A handling robot stands on a welded pedestal. This part is the upright between its floor plate and its top plate.

- The plates' facing surfaces are 692 mm apart and level; both are welded to the part.
- Four 20 mm ribs on the diagonals are cut to suit its outside and welded on.
- M20 bolts come through the top plate 297 mm from the centre; they and their tap must pass outside the part.
- Jig holes of 9 mm on a 430 mm circle in the floor plate must stay open inside it.
- Loads at the top: 12 kN down and 25 kN m of overturning from any side. A crash against the swing stop adds 30 kN m of twist.
- Indoors, painted with the pedestal. 1,000 a year.

The overturning load can come from any direction and the crash load is a twist, so a round closed section suits both. I take welded pipe in S235, which welds readily to the plates, and saw it square to 692 mm.

The diameter is bounded on both sides. The bolts leave a radius of 287 mm free outside; the jig holes reach out to 219.5 mm inside. A pipe of 480 mm with a 10 mm wall has radii of 240 and 230 mm. That leaves 47 mm to the bolts and about 10 mm to the jig holes. European stock pipe goes from 457 to 508 mm with nothing between, so this one is ordered as rolled 10 mm plate with a welded seam.

Its section modulus is 1.70 million mm³. Overturning gives 25,000,000 / 1,700,000 = 15 MPa and the crash about 9 MPa in shear, even without the ribs. Strength would allow a thinner wall, but 10 mm is stiff under the arm and gives the fillet welds sound metal. The part needs no holes or other machining.

The part in CadQuery (millimetres):

```python
"""Pedestal column."""

import cadquery as cq

PEDESTAL_HEIGHT = 750
PEDESTAL_PLATE = 30
TOP_PLATE = 28
COLUMN_D, COLUMN_WALL, COLUMN_HEIGHT = 480, 10, PEDESTAL_HEIGHT - PEDESTAL_PLATE - TOP_PLATE

column = (
    cq.Workplane("XY")
    .circle(COLUMN_D / 2)
    .circle(COLUMN_D / 2 - COLUMN_WALL)
    .extrude(COLUMN_HEIGHT)
)

result = column
```
